- Keeps a flat wall away from one propeller of a toy quadcopter, over the outer corner only.
- Datum: the rotor axis at the pod's joint plane; u points outward from the aircraft, z up.
- Propeller: radius 60, tips between z 29 and 32, no part of a blade below z 23.
- Pod under it: a dome of radius 15, 8.4 high. It has a stub at u 10.2 with its top at z 7.9, bored for a 1.4 mm screw, and two 2 mm sockets at u 4.5, 10.4 each side, bottoming at z 3. A lobe of radius 2.2 stands at u 14.6, up to z 5.3. Round the axis stands a deck of radius 5.9, up to z 13, which runs inward to the motor.
- Must take a level push of 10 N from any side without touching the blades or staying bent.
- Room: no more than 72.5 from the axis, measured at 45° to u.
- Removed with a small screwdriver. 400,000 a year.

A guard gets hit, so I want a plastic that gives and comes back: polypropylene, moulded in one piece.

The rim is 2.7 mm wide with a radius of 68.8 mm. I centre it 5.2 mm outboard of the rotor, which leaves roughly 10 mm to the blade tips. Its outer edge rises to about z 30, within the height of the tips, so an upright wall meets it first.

Three spokes carry it, each 3 mm wide at the rim and 3.3 mm at the pod. They are about 7 mm deep at the pod and 4 mm at the rim, stiff against lifting and light in plan. They follow a dished curve that passes 7 mm under the tips. The mould parts along the same dish, at the lower edges of rim and spokes. Upright sides would drag in the mould, so they lean in by 0.5° toward the top.

A collar follows the pod's dome. Two pegs stop the guard turning and one screw holds it down. Sideways is the spokes' weak direction. A push of 10 N square to a side spoke at its outer end, 65 mm from the rotor axis, turns the rim about the rotor with 650 N mm. About 500 of that bends the three spoke roots. With side spokes of 2 mm and a middle one of 2.2, the middle root would reach about 36 MPa. Polypropylene yields at about 30, so such spokes would stay bent from about 8 N. A root 3.3 mm wide and 7 deep has a section modulus of about 12 mm³: even if one spoke took half of the 500, it would reach only 250 / 12, about 21 MPa. That push still needs testing.

The part in FreeCAD (millimetres):

```python
"""Guard. Its origin is the rotor axis at the pod's joint plane, and x is u. Only in ARM, CROWN and LOBE_U does u count from the aircraft's centre."""

import math
import FreeCAD as App
import Part
from FreeCAD import Vector

ROTOR_PITCH = 125
ARM = ROTOR_PITCH / math.sqrt(2)
BOSS_DRAFT, DRAFT, SKIN_DRAFT = 0.6, 1, 2
POD_R = 15
CROWN_H = 20
CROWN = [(0, CROWN_H, 2.2), (28, 17, 2.2), (55, 10.6, 2.3), (66, 8.9, 2.5), (78, 8.4, 3), (ARM, 8.4, 3)]  # u, height, fullness
LOBE_U = ARM + 14.6
LOBE_R = 2.2
LOBE_TOP = 5.3
BOSS_R = 1.9
SMALL_CLEAR = 1.6
GUARD_R, GUARD_CENTRE, GUARD_RIM_W, GUARD_BEVEL = 68.8, 5.2, 2.7, 0.4
SPOKE_W, SIDE_SPOKE_W, SIDE_SPOKE_ANGLE, SIDE_SPOKE_OFFSET = 3, 3, 46, 4  # thinner spokes stay bent after a push of 10 N
GUARD_DRAFT, GUARD_LEVEL = 0.5, 26  # rim and spokes narrow upward by that draft; their widths hold at that height
DISH_TOP, DISH_UNDER = [(9, 11.2), (45, 16), (76, 32.5)], [(9, 4), (45, 10.2), (76, 28.7)]  # radius, height: the rim rises to the blades' tips
COLLAR = [(14, 5.5), (14, 7.4), (11, 8.8), (7.5, 9.3)]  # radius, height
GUARD_SCREW_U, GUARD_SEAT, GUARD_BOSS_TOP, GUARD_FOOT_U = 10.2, 7.9, 11.9, 13.7
PEG_D, PEG_FOOT, PEG_ALONG = 2, 3, 10.6


def tan(degrees):
    return math.tan(math.radians(degrees))


def turned(u, v, degrees):
    """The point u, v of an arm or spoke that lies at that angle, as x, y."""
    c, s = math.cos(math.radians(degrees)), math.sin(math.radians(degrees))
    return u * c - v * s, u * s + v * c


def post(place, radius, root, tip, draft=BOSS_DRAFT):
    """A round boss or cored hole along z: that radius at its tip, wider by the draft at its root."""
    length, wide = abs(tip - root), radius + abs(tip - root) * tan(draft)
    base = Vector(place[0], place[1], min(root, tip))
    if not draft:
        return Part.makeCylinder(radius, length, base)
    low, high = (wide, radius) if root < tip else (radius, wide)
    return Part.makeCone(low, high, length, base)


def upright(points):
    """Points of radius and height, in the XZ plane."""
    return [Vector(r, 0, z) for r, z in points]


def revolved(edges, start, sweep=360):
    """The profile in the XZ plane, revolved about z from that angle."""
    face = Part.Face(Part.Wire(edges))
    return face.rotated(Vector(), Vector(0, 0, 1), start).revolve(Vector(), Vector(0, 0, 1), sweep)


def pod_section(inset):
    """A section of the pod's dome, from its top down to the joint plane."""
    _, crown, full = CROWN[-1]

    def point(k):
        across, up = math.sin(k * math.pi / 20), math.cos(k * math.pi / 20)
        reach = (abs(across) ** full + abs(up) ** full) ** (-1 / full)
        height = (crown - inset) * reach * up
        return Vector((POD_R - inset - height * tan(SKIN_DRAFT)) * reach * across, 0, height)

    curve = Part.BSplineCurve()
    curve.interpolate(
        Points=[*map(point, range(10)), Vector(POD_R - inset, 0, 0)],
        Parameters=[float(k) for k in range(11)],
        InitialTangent=(point(0.01) - point(0)) * 100,
        FinalTangent=(point(10) - point(9.99)) * 100,
    )
    return curve.toShape()


def peg_places():
    return [(x, side * y) for x, y in [turned(PEG_ALONG, SIDE_SPOKE_OFFSET, SIDE_SPOKE_ANGLE)] for side in (1, -1)]


def outline(start, radius, fillet, sides):
    """Two straight sides from the start to a rim of that radius, with rounded corners. A side is its angle, its offset and the way inward."""
    hub = Vector(GUARD_CENTRE, 0, 0)

    def corner(degrees, offset, inward):
        """The corner's arc, from the straight side to the rim."""
        hub_u, hub_v = turned(GUARD_CENTRE, 0, -degrees)
        v = offset + inward * fillet
        u = hub_u + math.sqrt((radius - fillet) ** 2 - (v - hub_v) ** 2)
        centre = Vector(*turned(u, v, degrees), 0)
        on_side = Vector(*turned(u, offset, degrees), 0)
        on_rim = hub + (centre - hub) * (radius / (radius - fillet))
        middle = centre + (on_side + on_rim - centre * 2).normalize() * fillet
        return on_side, middle, on_rim

    a, b = [corner(*side) for side in sides]
    crest = hub + (a[2] + b[2] - hub * 2).normalize() * radius
    return Part.Wire([
        Part.makeLine(start, a[0]),
        Part.Arc(*a).toShape(),
        Part.Arc(a[2], crest, b[2]).toShape(),
        Part.Arc(b[2], b[1], b[0]).toShape(),
        Part.makeLine(b[0], start),
    ])


def outlines(z):
    """The frame's outer edge and its two windows at that height."""
    lean = (z - GUARD_LEVEL) * tan(GUARD_DRAFT)
    angle = SIDE_SPOKE_ANGLE
    sine = math.sin(math.radians(angle))

    offset = SIDE_SPOKE_OFFSET + SIDE_SPOKE_W / 2 - lean
    wires = [outline(Vector(-offset / sine, 0, 0), GUARD_R - lean, 7 - lean, [(-angle, -offset, 1), (angle, offset, -1)])]

    offset = SIDE_SPOKE_OFFSET - SIDE_SPOKE_W / 2 + lean
    half = SPOKE_W / 2 - lean
    for side in (-1, 1):
        start = Vector(half / tan(angle) - offset / sine, side * half, 0)
        sides = [(0, side * half, side), (side * angle, side * offset, -side)]
        wires.append(outline(start, GUARD_R - GUARD_RIM_W + lean, 5.2 + lean, sides))
    return [wire.translated(Vector(0, 0, z)) for wire in wires]


def make_frame():
    top, under = upright(DISH_TOP), upright(DISH_UNDER)
    dish = revolved([
        Part.Arc(*top).toShape(),
        Part.makeLine(top[-1], under[-1]),
        Part.Arc(*reversed(under)).toShape(),
        Part.makeLine(under[0], top[0]),
    ], 180)
    form, *windows = [Part.makeLoft(list(pair), True, True) for pair in zip(outlines(0), outlines(DISH_TOP[-1][1]))]
    frame = form
    for window in windows:
        frame = frame.cut(window)
    frame = frame.cut(post((0, 0), GUARD_SCREW_U + 0.5, DISH_TOP[-1][1], 0, GUARD_DRAFT))
    frame = frame.common(dish).removeSplitter()
    dished = sorted(frame.Faces, key=lambda f: f.Area)[-2:]
    edges = [e for f in dished for e in f.Edges if e.Length > 5 or e.CenterOfMass.x > 30]  # all but the spokes' inner ends
    return frame.makeChamfer(GUARD_BEVEL, edges)


def make_guard():
    frame = make_frame()

    dome = pod_section(-0.1)
    foot, crest = Vector(POD_R + 0.1, 0, 0), Vector(0, 0, CROWN[-1][1] + 0.1)
    pod = revolved([dome, Part.makeLine(foot, Vector()), Part.makeLine(Vector(), crest)], 180)

    collar = upright(COLLAR)
    inner = Vector(COLLAR[-1][0], 0, COLLAR[0][1])
    guard = revolved([Part.Arc(*collar[1:]).toShape(), *Part.makePolygon([collar[-1], inner, *collar[:2]]).Edges], -88, 176)
    screw = (GUARD_SCREW_U, 0)
    for shape in (
        frame,
        post((GUARD_FOOT_U, 0), LOBE_R, COLLAR[0][1], 8, 0),
        post(screw, BOSS_R, 6, GUARD_BOSS_TOP, DRAFT),
        *[post(place, 1.5, 6, GUARD_BOSS_TOP - 0.5, DRAFT) for place in peg_places()],
    ):
        guard = guard.fuse(shape).removeSplitter()

    for shape in (
        pod,
        post((LOBE_U - ARM, 0), LOBE_R + 0.2, 0, LOBE_TOP + 0.1, SKIN_DRAFT),
        post(screw, 1.5, 5, GUARD_SEAT, SKIN_DRAFT),
        post(screw, SMALL_CLEAR / 2, GUARD_BOSS_TOP, GUARD_SEAT),
    ):
        guard = guard.cut(shape)

    for place in peg_places():
        guard = guard.fuse(post(place, PEG_D / 2 - 0.05, 8, PEG_FOOT + 0.9))
        guard = guard.fuse(post(place, PEG_D / 2 - 0.35, PEG_FOOT + 0.9, PEG_FOOT + 0.4, 30))
    return guard.removeSplitter()


result = make_guard()
Part.show(result)
```
